A servo motor's front bearing has to be held in its housing against thrust from the shaft. This part does it. The datum is the bearing's rear face.

- The bearing's outer ring is 80 mm across and may be touched only outside 70 mm.
- The housing's end face lies 0.2 mm ahead of the datum and has three M4 holes at radius 45, 120° apart.
- A washer 50 mm across turns with the shaft, in the middle.
- Room behind the datum: 102 mm across and 7 mm deep, with the 4 mm screw heads inside it.
- Thrust: 590 N rearward, steady or reversing.
- Dry, up to about 100 °C.
- 20,000 a year.

A flat ring does this job, so it is pierced and blanked from DC01 sheet in one die and zinc plated.

The bore is 73 mm. It laps the bearing's outer ring by 3.5 mm all round, stays off the shield, and clears the turning washer by 11.5 mm. The outside is 100 mm, 1 mm clear of the recess on each side, and leaves 2.75 mm of metal beyond the 4.5 mm screw holes.

Because the housing stops 0.2 mm short, the ring meets the bearing first and the screws clamp it. That holds only if the bearing's seat in the housing, 17.8 mm deep for an 18 mm bearing, is kept within ±0.05 mm: the bearing may be 0.12 mm narrow, which leaves a step of at least 0.03 mm. At a general tolerance of ±0.2 mm the bearing could be 0.12 mm loose. At 590 N each screw takes about 200 N. The sheet is 2 mm thick: with 4 mm heads on top it fills 6 of the 7 mm, so nothing touches the part behind.

CAD program (OpenSCAD, mm):

```openscad
// Bearing retainer.

$fn = 180;

CLEAR_M4 = 4.5;
HUB_HOLE_D = 73;
RETAINER_D = 100;
RETAINER_T = 2;
RETAINER_R = 45;
RETAINER_ANGLE = 45;
RETAINER_SCREWS = 3;

linear_extrude(RETAINER_T)
    difference() {
        circle(d = RETAINER_D);
        circle(d = HUB_HOLE_D);
        for (k = [0 : RETAINER_SCREWS - 1])
            rotate(RETAINER_ANGLE + k * 360 / RETAINER_SCREWS)
                translate([RETAINER_R, 0])
                    circle(d = CLEAR_M4);
    }
```
